The foot of a support arm has a thin formed cover in two halves. This piece sits inside the right half and fixes it to the metal structure. Datum: the structure's mid-plane, at the height of the screws.

- A metal plate's outer face lies 24.5 mm from the mid-plane. Its pad is 100 mm long and 16 mm high, with 4.5 mm holes 40 mm to each side of the middle.
- The cover is 3 mm ABS. Its inner face lies about 58 mm out at the middle and 54 mm at the screws, and leans in by about 22 degrees toward the top. Its surface data are supplied.
- Two M4 × 70 cap screws pull both halves together. They go in from outside through 8.5 mm holes in the cover, and must end 32.5 mm beyond the mid-plane.
- Load: a hand pushing on the cover with 100 N.
- Needed: 150 a year.

The piece has one flat face and one that must follow a doubly curved cover. Milling that curve, or cutting a mould for 150 a year, costs more than printing it. It is printed solid in ABS, the cover's own material, so one adhesive suits both.

It fills the whole pad, 100 × 16 mm, with corners rounded by 2 mm, and reaches from the metal at 24.5 mm out to the cover, less 0.1 mm for glue. The large curved face spreads a push over the thin sheet, and the flat one passes it to the plate.

The screw's length fixes where its head must bear: 70 − 32.5 = 37.5 mm from the mid-plane. So each hole is 8.5 mm wide from outside down to that depth and 4.5 mm from there on. This leaves 13 mm of solid plastic under each head, and the heads lie sunk, out of sight and reach.

The part in FreeCAD (millimetres):

```python
"""Far pedestal block, for the cover's right half (+y). y = 0 is the structure's mid-plane; z counts from the floor, so the screws lie at z = 897."""

import math
import FreeCAD as App
import Part
from FreeCAD import Vector

FAR = Vector(0, 1, 0)
CLEAR = {3: 3.4, 4: 4.5, 5: 5.5, 6: 6.6, 8: 9, 12: 13}
WALL = 3
BOND = 0.1
PEDESTAL_ROWS = [(820, -112, 98, 86), (837, -108, 95, 83), (870, -96, 89, 73), (910, -76, 82, 57), (945, -60, 75, 48), (975, -49, 70, 44)]  # z, front, rear, half width
PEDESTAL_SCREW_Z = 897
PEDESTAL_SCREW_X = (-40, 40)
CHEEK_Y = 16.5
CHEEK_T = 8


def steps(a, b, count):
    return [a + (b - a) * k / count for k in range(count + 1)]


def bore(points, way, d, depth):
    """Holes whose mouths lie at the points and look along way."""
    return [Part.makeCylinder(d / 2, depth, p - way * depth, way) for p in points]


def through(rows, x, column=1):
    """The value at x of a fair curve through the rows, which never overshoots them."""
    xs, ys = [r[0] for r in rows], [r[column] for r in rows]
    k = min(max(sum(a <= x for a in xs) - 1, 0), len(xs) - 2)
    rate = [(ys[i + 1] - ys[i]) / (xs[i + 1] - xs[i]) for i in range(len(xs) - 1)]
    slope = [rate[0], *(2 * p * q / (p + q) if p * q > 0 else 0 for p, q in zip(rate, rate[1:])), rate[-1]]
    h = xs[k + 1] - xs[k]
    t = (x - xs[k]) / h
    return (1 + 2 * t) * (1 - t) ** 2 * ys[k] + t * (1 - t) ** 2 * h * slope[k] + t * t * (3 - 2 * t) * ys[k + 1] + t * t * (t - 1) * h * slope[k + 1]


def between(a, b, t):
    return tuple(p + (q - p) * t for p, q in zip(a, b))


def bezier(points, t):
    while len(points) > 1:
        points = [between(a, b, t) for a, b in zip(points, points[1:])]
    return points[0]


def under(surface, u, v, depth, e=1e-4):
    """The point that lies depth under a surface, square to it."""
    point = surface(u, v)
    a, b = ([q - p for p, q in zip(point, near)] for near in (surface(u + e, v), surface(u, v + e)))
    normal = [a[i - 2] * b[i - 1] - a[i - 1] * b[i - 2] for i in range(3)]
    return tuple(p - n * depth / math.hypot(*normal) for p, n in zip(point, normal))


def profile(surface, z, span, depth):
    """The points of a surface's section at height z, depth under it."""
    points = []
    for v in span:
        at = z
        for _ in range(4):
            found = under(surface, at, v, depth)
            at += z - found[2]
        points.append(Vector(found[0], found[1], z))
    return points


def pedestal_surface(z, t):
    """The pedestal's near half: t runs from its rear (-1) to its front (1)."""
    front, rear, half = (through(PEDESTAL_ROWS, z, k) for k in (1, 2, 3))
    reach = (rear - front) / 2
    x, y = bezier([(0, half), (0.72 * reach, half), (reach - 0.05 * half, 0.72 * half), (reach, 0)], abs(t))
    return (front + rear) / 2 - math.copysign(x, t), -y, z


PEDESTAL_NET = (steps(824, 972, 10), steps(-1.06, 1.06, 22))


def pedestal_body(depth):
    """All that lies deeper than depth under the pedestal's near half."""
    stations, span = PEDESTAL_NET
    wires = []
    for z in stations:
        points = profile(pedestal_surface, z, span, depth)
        curve = Part.BSplineCurve()
        curve.interpolate(Points=points, Parameters=[float(k) for k in range(len(points))])
        a, b = points[0], points[-1]
        back = Part.makePolygon([b, b + Vector(0, 5, 0), a + Vector(0, 5, 0), a])
        wires.append(Part.Wire([curve.toShape(), *back.Edges]))
    return Part.makeLoft(wires, True, False, False, 8)


CHEEK_OUT = CHEEK_Y + CHEEK_T
PEDESTAL_SEAT = 37.5


def pedestal_block():
    block = Part.makeBox(100, 100 - CHEEK_OUT, 16, Vector(-50, CHEEK_OUT, PEDESTAL_SCREW_Z - 8))
    corners = [e for e in block.Edges if e.BoundBox.YLength > 1]
    block = block.makeFillet(2, corners)
    return block.common(pedestal_body(WALL + BOND).mirror(Vector(0, 0, 0), FAR))


PEDESTAL_SCREWS = [Vector(x, 100, PEDESTAL_SCREW_Z) for x in PEDESTAL_SCREW_X]

piece = pedestal_block()
for hole in bore(PEDESTAL_SCREWS, FAR, CLEAR[4], 100) + bore(PEDESTAL_SCREWS, FAR, 8.5, 100 - PEDESTAL_SEAT):
    piece = piece.cut(hole)

result = piece
Part.show(result)
```
